Between the electronics bay of a drone and its roof runs a joint that must keep out rain and water jets, and still seal after the roof has been taken off for service. Both rims are 2 mm wide and follow the same outline, with corners, from mid-body, at (−136, ±38), (−119, ±59), (−80, ±64), (−42, ±67), (100, ±67) and (116, ±40) mm and radii of 12, 14, 40, 40, 12 and 12 mm; six screw posts inside hold the rims 1.7 mm apart. Yearly need: 600.

The gap is fixed at 1.7 mm and the only clamping comes from six screws inside, so the seal has to be soft. Closed-cell EPDM foam takes no water and yields under little force.

I make it 2.5 mm thick. Closed to 1.7 mm it is squeezed by 0.8 mm, about a third, which leaves some reserve for a rim that is not quite flat.

The ring is 2 mm wide, like the rims, so nothing hangs into the bay or shows outside. It is laser-cut in one piece from self-adhesive sheet: there is no butt joint to leak, 600 a year need no cutting die, and the adhesive keeps the narrow ring on the roof when that is lifted off.

The model, in OpenSCAD:

```openscad
// Cover gasket.

$fn = 180;

// A list of corners on the +y side, closed by its mirror image.
function both(half) = concat(
    half,
    [for (i = [len(half) - 1 : -1 : 0]) [half[i].x, -half[i].y, half[i].z]]
);

SHELL_WALL = 2;
GASKET_T = 2.5;
TRAY_PLAN = both([
    [-136, 38, 12], [-119, 59, 14], [-80, 64, 40],
    [-42, 67, 40], [100, 67, 12], [116, 40, 12]
]);

plan = TRAY_PLAN;
width = SHELL_WALL;
thick = GASKET_T;

// The inward unit normal of the side from a to b, on a clockwise outline.
function inward(a, b) = [b.y - a.y, a.x - b.x] / norm([b.x - a.x, b.y - a.y]);

// The arc that rounds the corner at point, between sides with normals first and second.
function arc(point, radius, first, second, inset) =
    let (
        centre = point + (first + second) * radius / (1 + first * second),
        r = radius - inset,
        start = atan2(-first.y, -first.x),
        turn = acos(first * second),
        steps = max(2, ceil($fn * turn / 360))
    )
    [for (i = [0 : steps])
        let (a = start - turn * i / steps)
        centre + r * [cos(a), sin(a)]];

// The face inside convex clockwise corners [x, y, radius], drawn in by inset.
module outline(corners, inset = 0) {
    n = len(corners);
    polygon([
        for (k = [0 : n - 1])
            let (
                c = corners[k],
                first = inward(corners[(k + n - 1) % n], c),
                second = inward(c, corners[(k + 1) % n])
            )
            each arc([c.x, c.y], c.z, first, second, inset)
    ]);
}

module gasket() {
    linear_extrude(height = thick)
        difference() {
            outline(plan);
            outline(plan, width);
        }
}

gasket();
```
